An omni wheel carries a ring of eight free rollers, held between two halves. This is the half on the inner side; 100,000 a year are needed.

Datum: wheel axis, and the plane z 0 in which the roller pins lie; mm.
- Pins: 5 across, 55 long, tangent to a circle of radius 83.5, at 22.5° and every 45° on.
- Rollers: 33 across in the middle, 41.2 long. They must spin freely.
- The other half closes on z 0. It has faces from radius 61.8 to 64.6, and round the pin ends at 0° and every 45°. A gate stub, up to 6 across and 0.8 high, may stand on it at radius 90.4, at 0°.
- Four 4.2 mm screws pass through at radius 60.2, at −11.25° and every 90°.
- Motor inside: radius 55.4, with lugs to 61.2 midway between the screws.
- Ground: radius 100.
- One roller may take 370 N. Mud and water.

Stiffness in thin sections and wear against steel pins point to PA6 with 30 % glass, injection moulded.

The part is a ring from radius 61.8 to 64.6 and 13 mm high. It passes the motor's lugs and leaves 2.4 mm to the rollers. Eight posts stand out from it, each holding the ends of two neighbouring pins. The joint runs through the pins' axes, so the seats are open half-rounds that the mould draws without slides, and the pins are simply laid in.

Each pin end sits 6.5 mm deep. With 370 N on one roller the seat carries 185 / (5 × 6.5) = 5.7 MPa, shared with the other half. The posts leave 0.4 mm at each end of a roller and end about 4 mm inside the rolling circle. A rib ties each post to the ring.

Bosses take the four screws. Four pockets, 0.8 mm deep, make room for the other half's gate stub in any of the four positions in which the screws line up.

CAD program (CadQuery, mm):

```python
"""Inner cheek."""

import math
import cadquery as cq

FRONT_R = 100
CLEAR = 4.6
GATE_POCKET = (6, 0.8)
ROLLERS = 8
ROLLER_R = 16.5
ROLLER_HALF = 20
ROLLER_CIRCLE, ROLLER_PITCH = FRONT_R - ROLLER_R, 360 / ROLLERS
ROLLER_PIN, ROLLER_PIN_L, ELBOW_R = 5, 55, 5.4
POST_R = ROLLER_CIRCLE / math.cos(math.radians(ROLLER_PITCH / 2))  # where two roller pins' axes meet
DRUM_R = (61.8, 64.6)
CHEEK_H = 13
TIE_R, TIE_ANGLE = 60.2, ROLLER_PITCH / 4  # tie screws


def polar(r, angle):
    return r * math.cos(math.radians(angle)), r * math.sin(math.radians(angle))


def lean(height, draft):
    return abs(height) * math.tan(math.radians(draft))


def posts(spots, height, d, draft):
    """Round bosses or cored holes that stand on z = 0, d across at their tips and wider toward their roots."""
    body = cq.Solid.makeCone(d / 2 + lean(height, draft), d / 2, height)
    return cq.Workplane("XY").pushPoints(spots).eachpoint(lambda loc: body.moved(loc))


def cored(spots, height, d):
    """Drafted holes, d across at half their depth."""
    return posts(spots, height, d - lean(height, 0.55), 0.55)


def carrier(height):
    """Half a row: a ring that stands on z = 0, with eight posts that each hold the ends of two roller pins."""
    (inner, outer), corner = DRUM_R, POST_R
    arm = cq.Workplane(
        cq.Plane(
            origin=(*polar(ROLLER_CIRCLE, ROLLER_PITCH / 2), 0),
            xDir=(0, 0, -1),
            normal=(*polar(1, ROLLER_PITCH / 2 - 90), 0),
        )
    )
    pin = arm.workplane(offset=ROLLER_HALF).circle(ROLLER_PIN / 2).extrude(ROLLER_PIN_L / 2 + 0.2 - ROLLER_HALF)
    elbow = (
        arm.workplane(offset=ROLLER_HALF + 1)
        .circle(ELBOW_R)
        .extrude(45 - ROLLER_HALF - 1)
        .intersect(cq.Workplane("XY").box(300, 100, 50, centered=(True, False, False)))
        .cut(pin)
        .mirror("XZ", union=True)
    )
    side = (
        cq.Workplane("XZ")
        .polyline([(50, -1), (corner, -1), (corner - 2, ELBOW_R - 1), (outer - 2, 12.5), (50, 12.5)])
        .close()
        .extrude(5, both=True)
    )
    rib = (
        cq.Workplane("XY")
        .center((outer - 2 + corner) / 2, 0)
        .rect(corner - outer + 2, 4.4)
        .extrude(13, taper=1)
        .intersect(side)
    )
    elbow = elbow.union(rib)

    half = (
        cq.Workplane("XZ")
        .polyline([(inner, 0), (outer, 0), (outer - lean(height, 0.6), height), (inner + lean(height, 0.6), height)])
        .close()
        .revolve(360, (0, 0, 0), (0, 1, 0))
    )
    for k in range(ROLLERS):
        half = half.union(elbow.rotate((0, 0, 0), (0, 0, 1), k * ROLLER_PITCH))
    return half


height = CHEEK_H
bore = CLEAR

ties = [polar(TIE_R, 90 * k - TIE_ANGLE) for k in range(4)]
gates = [polar(POST_R, 2 * k * ROLLER_PITCH) for k in range(4)]
gate_d, gate_depth = GATE_POCKET

result = (
    carrier(height)
    .union(posts(ties, height, 8, 0.6))
    .cut(cored(ties, height, bore))
    .cut(posts(gates, gate_depth, gate_d, 20))
)
```
